Needed: 100 left-hand propellers a year for the port drive of a small survey boat, turning anticlockwise seen from astern at 3,000 rpm, with 0.35 N m available continuously and 0.6 N m at peak, for about 36 N of thrust with the boat held. Each fits over a flooded motor's rotor, 38 mm across and 26 mm long; measured from the rotor's aft face, two M3 threads lie 9 mm either side of the axis, and a boss 11 mm across stands out 8 mm and holds a cross pin 10 mm long, 3 mm from the face, that must not work loose. It runs in a duct of 79 mm bore, between a fixed 42 mm body that ends 28 mm ahead of the face and a fixed tail cone that starts 10 mm behind it, in weedy fresh or brackish water.

Twisted blades on a cup-shaped hub, at 100 a year, are printed in PA12 powder, which needs no mould and does not corrode.

The hub is 42 mm across, flush with the body ahead, and its 38.3 mm bore slides over the rotor. A 5 mm end wall takes the two screws. Its 11.3 mm centre hole closes round the boss where the cross pin lies, so the pin cannot creep out.

Three blades reach 76 mm, which leaves 1.5 mm to the duct. The pitch is 85 mm, or 4.25 m/s at 3,000 rpm. I estimate that it takes the rated torque with the boat held, which is still to be tested.

Each blade wraps 96 degrees round the hub, so its root is about 42 mm long. Square to its surface it tapers from about 2.1 mm at the hub to 0.85 mm at the tip. One third of the thrust, 12 N acting some 8 mm out from the hub, bends the root, whose section modulus is some 17 mm³, at only about 6 MPa.

The part in CadQuery (millimetres):

```python
"""Port propeller. Z is its axis and points aft; the rotor's aft face lies at z = -2."""

import cadquery as cq

PROP_D = 76
PROP_PITCH = 85
BLADES = 3
HUB_D = 42
ROTOR_BOSS_D = 11
ROTOR_END = -2
HUB_SCREW_Y = 9
SIDES = (-1, 1)  # port, starboard


def bores(places, d, depth):
    """Holes that go down from each place's own Z."""
    tools = cq.Workplane("XY")
    for place in places:
        tools = tools.add(cq.Workplane("XY", origin=place).circle(d / 2).extrude(-depth))
    return tools.combine()


def half_section(points):
    """The section of a round piece about Z, from (diameter, z)."""
    return cq.Workplane("XZ").polyline([(d / 2, z) for d, z in points]).close()


def blade_section(angle, tip, t):
    """The section of a blade at an angle about Z, raised along the pitch."""
    points = [(18, 0, -t / 2), (tip, 0, -0.45), (tip, 0, 0.45), (18, 0, t / 2)]
    wire = cq.Wire.makePolygon([cq.Vector(*p) for p in points], close=True)
    return wire.moved(cq.Location((0, 0, -13 + PROP_PITCH * angle / 360), (0, 0, 1), hand * angle))


BLADE_LINES = [(-48, 27, 1), (-38, 33, 1.7), (-22, 37, 2.5), (0, PROP_D / 2, 2.8), (22, 37.5, 2.3), (38, 35.5, 1.5), (48, 32, 1)]  # angle, tip radius, root thickness
hand = -1

blade = cq.Workplane(obj=cq.Solid.makeLoft([blade_section(*line) for line in BLADE_LINES]))

prop = (
    cq.Workplane("XY", origin=(0, 0, -29))
    .circle(HUB_D / 2)
    .extrude(ROTOR_END + 5 + 29)
    .edges(">Z")
    .fillet(1)
)
for i in range(BLADES):
    prop = prop.union(blade.rotate((0, 0, 0), (0, 0, 1), 60 + i * 360 / BLADES))

prop = prop.cut(
    half_section([(0, -29), (39.3, -29), (38.3, -28.5), (38.3, ROTOR_END), (0, ROTOR_END)])
    .revolve(360, (0, 0, 0), (0, 1, 0))
)
prop = prop.cut(bores([(side * HUB_SCREW_Y, 0, ROTOR_END + 5) for side in SIDES], 3.4, 5))
prop = prop.cut(bores([(0, 0, ROTOR_END + 5)], ROTOR_BOSS_D + 0.3, 5))

result = prop
```
